Please design the left rear corner of a cargo drone's frame, 1,000 a year. Two box beams, an arm and a landing leg meet there. Measure in mm from the crossing of the beams' centre lines: x outboard, y aft, z up.

The crossbeam (40 x 60, 2.5 wall) ends at x -36 and the side beam (30 x 60, 2.5 wall) at y -58. A 50 mm carbon arm tube enters at (72.7, 39.9, 16), heading 43° aft of outboard and 2° up. Its rotors are 835 further out and lift 410 N. The leg needs four M5 on 26 x 54, centred at (1.6, 26.3) underneath, short side 38° aft of outboard. M8 eyes go 25 from the beams' ends, under the crossbeam and on top of the side beam.

Cables in a 22 mm bundle come up out of the arm, through a 30 mm seal behind the tube. Aft of y 20, a tail plate fills everything inboard of x -39. It works in rain.

With the rotors about 915 mm from the datum, the moment is 410 N × 0.915 m = 375 N m. A 6061-T6 forging takes it, milled where the beams and tube fit.

The arm lies 16 mm above the beams' middle, so I put the die's parting at that height. It then splits the tube's 66 mm collar on its centre, and both halves draw with 3° of draft.

The spigots are solid, 54.6 mm high and 36 mm long, with 0.2 mm for glue all round. The narrower one is 24.6 mm wide. Carrying everything alone, it would be bent by 410 N × 0.692 m = 284 N m at its M8 thread and twisted by 410 N × 0.683 m = 280 N m. That is about 32 MPa in bending and 34 MPa in shear, or 67 MPa taken together, against a yield of about 240 MPa.

The tube's socket is 50.3 mm in diameter and 45 mm deep. A 30 mm bore runs on to a 32 mm riser, which opens upward 28 mm ahead of the datum. Two 4 mm drains let water out of both. The body stops 3 mm short of the tail plate.

The model, in build123d:

```python
"""Rear root left."""

from collections import namedtuple
from functools import cache
from math import cos, radians, sin, tan
from build123d import *

MOTOR_X, MOTOR_Y = 818, 735
DIHEDRAL = 2
TUBE_BORE = 46
TUBE_SEAT, SOCKET_DEPTH = 50.3, 45  # bonded sockets; the glue line and the tube's glass ply keep the carbon off the aluminium
CABLE_BORE = 30
RISER_D = 32
DRAIN_D, DRAIN_TURN = 4, 55  # a root's drains; the riser's is turned away from the socket
TUBE_PIN_AT = 22  # from a socket's mouth to its two pin screws
Arm = namedtuple("Arm", "end sweep reach lift fold")
FRONT, REAR = Arm(-1, 35, 760, 0, 110), Arm(1, 43, 835, 16, 150)
FRAME_Y, FRAME_Z = -62, 606
CORNER_X, CORNER_Y = 135, 188
BEAM_H = 60
BEAM_WALL = 2.5
CROSS_W, SIDE_W = 40, 30
CROSS_SHOULDER, SIDE_SHOULDER = 36, 58  # from a corner to the beams' ends
SPIGOT_L, BOND_GAP = 36, 0.2  # milled all round, bonded with epoxy and screwed
SPIGOT_H = BEAM_H - 2 * (BEAM_WALL + BOND_GAP)
SPIGOT_SCREWS = (9, 25)  # from a beam's end; the inner one is an eye bolt: under a crossbeam for the load's sling, on a side beam for the parachute's bridle
EYE_BOLT_L = 13
COLLAR_D = 66
FORGE_DRAFT = 3
FRAME_BOTTOM = FRAME_Z - BEAM_H / 2
RTK_AT = (12, 34)
GEAR_Y, SKID_X, SKID_Z = -40, 356, 19
LOOP_LEAN, LEG_RAKE = 21.5, 16
TOE_AT = 364
LEG_SCREW_X = 13
LEG_SCREW_Y = 27


def sind(a):
    return sin(radians(a))


def cosd(a):
    return cos(radians(a))


def tand(a):
    return tan(radians(a))


def polar(r, a):
    return r * cosd(a), r * sind(a)


def four(x, y):
    return [(x, y), (-x, y), (-x, -y), (x, -y)]


def corner(a, b, c, r):
    """Start, middle and end of the arc that rounds the corner b."""
    u, v = (a - b).normalized(), (c - b).normalized()
    half = radians(u.get_angle(v)) / 2
    return b + u * (r / tan(half)), b + (u + v).normalized() * (r / sin(half) - r), b + v * (r / tan(half))


def rounded_path(points, radii, closed):
    count, edges, spans = len(points), [], []
    for k, (p, r) in enumerate(zip(points, radii)):
        spans.append(corner(points[k - 1], p, points[(k + 1) % count], r) if r else (p, None, p))
    for k, (start, middle, end) in enumerate(spans):
        if middle is not None:
            edges.append(Edge.make_three_point_arc(start, middle, end))
        if (closed or k < count - 1) and (spans[(k + 1) % count][0] - end).length > 1e-6:
            edges.append(Edge.make_line(end, spans[(k + 1) % count][0]))
    return Wire(edges)


def sketch(points, plane=Plane.XY, r=0):
    """A face from corners (u, v) or (u, v, radius)."""
    if sum(a[0] * b[1] - b[0] * a[1] for a, b in zip(points, [*points[1:], points[0]])) < 0:
        points = points[::-1]
    return Face(rounded_path([plane.from_local_coords(p[:2]) for p in points], [p[2] if len(p) > 2 else r for p in points], True))


def oblong(x0, x1, y0, y1, r=0, plane=Plane.XY):
    return sketch([(x0, y0), (x1, y0), (x1, y1), (x0, y1)], plane, r)


def pad(w, h, r=0, plane=Plane.XY, at=(0, 0)):
    return oblong(at[0] - w / 2, at[0] + w / 2, at[1] - h / 2, at[1] + h / 2, r, plane)


def level(z):
    return Plane.XY.offset(z)


def round_body(profile, at=(0, 0, 0), along=(0, 0, 1)):
    """A solid of revolution from (radius, height) corners."""
    return Solid.revolve(sketch(profile, Plane.XZ), 360, Axis.Z).moved(Location(Plane(at, z_dir=along)))


def post(d, at, along, length, draft=0):
    """A round post or core pin that narrows by draft along its length."""
    return round_body([(0, 0), (d / 2, 0), (d / 2 - length * tand(draft), length), (0, length)], at, along)


def prism(face, length, draft=0):
    way = face.normal_at() * length
    return Solid.extrude_taper(face if length > 0 else -face, way, draft) if draft else Solid.extrude(face, way)


def gabled(solid, ridge, out, draft=FORGE_DRAFT + 0.5):
    """A forging's or moulding's end, drafted both ways from the parting."""
    for s in (1, -1):
        solid = solid.split(Plane(ridge, z_dir=Vector(out) + (0, 0, s * tand(draft))), Keep.BOTTOM)
    return solid


UP, DOWN = (0, 0, 1), (0, 0, -1)
PITCH = {2: 0.4, 3: 0.5, 4: 0.7, 5: 0.8, 6: 1, 8: 1.25}
Drill = namedtuple("Drill", "at along d depth tap thread ream", defaults=(0, 0, 0))


def tapped(at, along, m, thread):
    return Drill(tuple(at), tuple(along), round(m - PITCH[m], 1), thread + 3 * PITCH[m], m, thread)


def drill(holes):
    """Cuts holes to their full diameter's depth, with the drill's point; threads at their major diameter."""
    for h in holes:
        r = (h.ream or h.d) / 2
        mouth = [(h.tap / 2, -0.5), (h.tap / 2, h.thread), (r, h.thread)] if h.tap else [(r, -0.5)]
        add(round_body([(0, -0.5), *mouth, (r, h.depth), (0, h.depth + r * tand(31))], h.at, h.along), mode=Mode.SUBTRACT)


def cut(*solids):
    for solid in solids:
        add(solid, mode=Mode.SUBTRACT)


LOOP = Location(Plane((SKID_X, GEAR_Y, SKID_Z), (0, 1, 0), (cosd(LOOP_LEAN), 0, sind(LOOP_LEAN))))
LOOP_H = (FRAME_BOTTOM - SKID_Z) / cosd(LOOP_LEAN)


def point(frame, *at):
    return (frame * Pos(*at)).position


def way(frame, *along):
    return point(frame, *along) - frame.position


def on_leg(end, up, further=0):
    """A point of a leg's axis in the loop's plane."""
    up += further * cosd(LEG_RAKE)
    return Vector(end * (TOE_AT - up * tand(LEG_RAKE)), up, 0)


def leg_pad(end):
    """Where a left leg meets the frame's underside: z down, x the way it splays."""
    top, toe = point(LOOP, *on_leg(end, LOOP_H)), point(LOOP, *on_leg(end, 0))
    return Location(Plane(top, (toe.X - top.X, toe.Y - top.Y, 0), DOWN))


def corner_frame(arm, side=1):
    return Pos(side * CORNER_X, FRAME_Y + arm.end * CORNER_Y, FRAME_Z)


def heading(arm, side):
    return arm.end * arm.sweep if side > 0 else 180 - arm.end * arm.sweep


def arm_frame(arm, side=1):
    """Origin where the motor axis meets the tube's; x outward along the arm."""
    return Pos(side * MOTOR_X, arm.end * MOTOR_Y, FRAME_Z + arm.lift + arm.reach * sind(DIHEDRAL)) * Rot(0, 0, heading(arm, side)) * Rot(0, -DIHEDRAL, 0)


def mouth_frame(arm):
    """The mouth of a left root's socket, from its corner."""
    return corner_frame(arm).inverse() * arm_frame(arm) * Pos(-arm.reach, 0, 0)


def riser_depth(arm):
    """From the mouth back to where the cables rise out of the root."""
    return round(mouth_frame(arm).position.X / cosd(arm.sweep))


def riser_at(arm):
    return point(mouth_frame(arm), -riser_depth(arm), 0, 0)


def spigots(arm):
    """For each of a left root's spigots: its shoulder (z toward its end, y up) and its width."""
    ways = ((CROSS_SHOULDER, Vector(-1, 0, 0), CROSS_W), (SIDE_SHOULDER, Vector(0, -arm.end, 0), SIDE_W))
    return [(Plane(along * shoulder, Vector(UP).cross(along), along), width - 2 * (BEAM_WALL + BOND_GAP)) for shoulder, along, width in ways]


def root_holes(arm, face):
    """Holes in the top (face 1) or the underside (-1) of a left root."""
    inward, collar, holes = (0, 0, -face), point(mouth_frame(arm), -TUBE_PIN_AT, 0, 0), []
    for (shoulder, _), eye_face in zip(spigots(arm), (-1, 1)):
        for s in SPIGOT_SCREWS:
            size = (8, EYE_BOLT_L) if face == eye_face and s == SPIGOT_SCREWS[1] else (5, 11)
            holes.append(tapped(shoulder.from_local_coords((0, face * SPIGOT_H / 2, s)), inward, *size))
    holes.append(tapped((collar.X, collar.Y, arm.lift + face * COLLAR_D / 2), inward, 5, 12))
    if face < 0:
        holes += [tapped(point(corner_frame(arm).inverse() * leg_pad(arm.end), x, y, 0), inward, 5, 9.5) for x, y in four(LEG_SCREW_X, LEG_SCREW_Y)]
    elif arm is FRONT:
        holes.append(tapped((*RTK_AT, BEAM_H / 2), inward, 8, 15))
    return holes


def root_drains(arm):
    """One at the foot of the tube's socket, one sideways from the riser's floor"""
    foot, floor = point(mouth_frame(arm), -SOCKET_DEPTH, 0, 0), riser_at(arm) + (0, 0, DRAIN_D / 2 - RISER_D / 2)
    under, out, reach = min(arm.lift - COLLAR_D / 2, -BEAM_H / 2), Vector(*polar(1, arm.end * (arm.sweep - DRAIN_TURN))), 45
    return [Drill((foot.X, foot.Y, under), UP, DRAIN_D, round(foot.Z - TUBE_BORE / 2 + DRAIN_D - under)), Drill(floor + out * reach, -out, DRAIN_D, reach - RISER_D / 2 + 1)]


@cache
def root_forging(arm):
    stock = 1 + (SPIGOT_H / 2 + arm.lift) * tand(FORGE_DRAFT)
    cross, side = (width / 2 + stock for _, width in spigots(arm))
    x0, y0, toward = -CROSS_SHOULDER + 0.3, SIDE_SHOULDER - 0.3, -arm.end
    cross_spigot = [(x0, cross), (x0 - SPIGOT_L, cross, 6), (x0 - SPIGOT_L, -cross, 6), (x0, -cross)]
    side_spigot = [(side, y0), (side, y0 + SPIGOT_L, 6), (-side, y0 + SPIGOT_L, 6), (-side, y0)]
    if arm is FRONT:
        plan = [*cross_spigot[:3], (-26, -cross, 3), (-22, -27, 6), (9, -49, 6), (44, 0, 8), (37, 44, 8), (22, y0, 4), *side_spigot, (-20, y0, 4), (x0, 36, 6)]
    else:
        plan = [*cross_spigot, (x0, -46, 8), (-12, -63, 10), (12, -63, 10), (37, -34, 10), (44, 26, 8), (20, 48, 4), (20, y0, 3), *side_spigot, (-20, y0, 3), (-22, 38, 10), (x0, 25, 3)]
    plan = sketch([(p[0], toward * p[1], *p[2:]) for p in plan], level(arm.lift))
    mouth = Plane(mouth_frame(arm).position, polar(1, arm.end * arm.sweep), UP)
    length = riser_depth(arm)
    with BuildPart() as forging:
        add(prism(plan, BEAM_H / 2 - arm.lift, FORGE_DRAFT))
        add(prism(plan, -BEAM_H / 2 - arm.lift, FORGE_DRAFT))
        r = COLLAR_D / 2
        collar = round_body([(0, 5), (r - 8.5, 5), (r, -3.5), (r, 30 - length), (r - 6, 16 - length), (0, 14 - length)], mouth.origin, mouth.x_dir)
        add(gabled(collar, mouth.from_local_coords((3.8, 0)), mouth.x_dir))
    return forging.part


arm = REAR
hand = 1

mouth, riser = mouth_frame(arm), riser_at(arm)
seat, depth = TUBE_SEAT / 2, riser_depth(arm)
with BuildPart() as root:
    add(root_forging(arm))
    for shoulder, width in spigots(arm):
        cut(prism(pad(width + 12, 2 * BEAM_H, 0, shoulder), SPIGOT_L + 1) - prism(pad(width, SPIGOT_H, 0, shoulder), SPIGOT_L + 1))
    drill(root_holes(arm, 1) + root_holes(arm, -1) + root_drains(arm))
    cut(round_body([(0, -9), (40, -9), (40, 0), (seat + 0.5, 0), (seat, 0.5), (seat, SOCKET_DEPTH), (CABLE_BORE / 2, SOCKET_DEPTH), (CABLE_BORE / 2, depth), (0, depth)], mouth.position, way(mouth, -1, 0, 0)))
    cut(post(RISER_D, riser - (0, 0, RISER_D / 2), UP, 70))
    if hand < 0:
        mirror(about=Plane.YZ, mode=Mode.REPLACE)

result = root.part
```
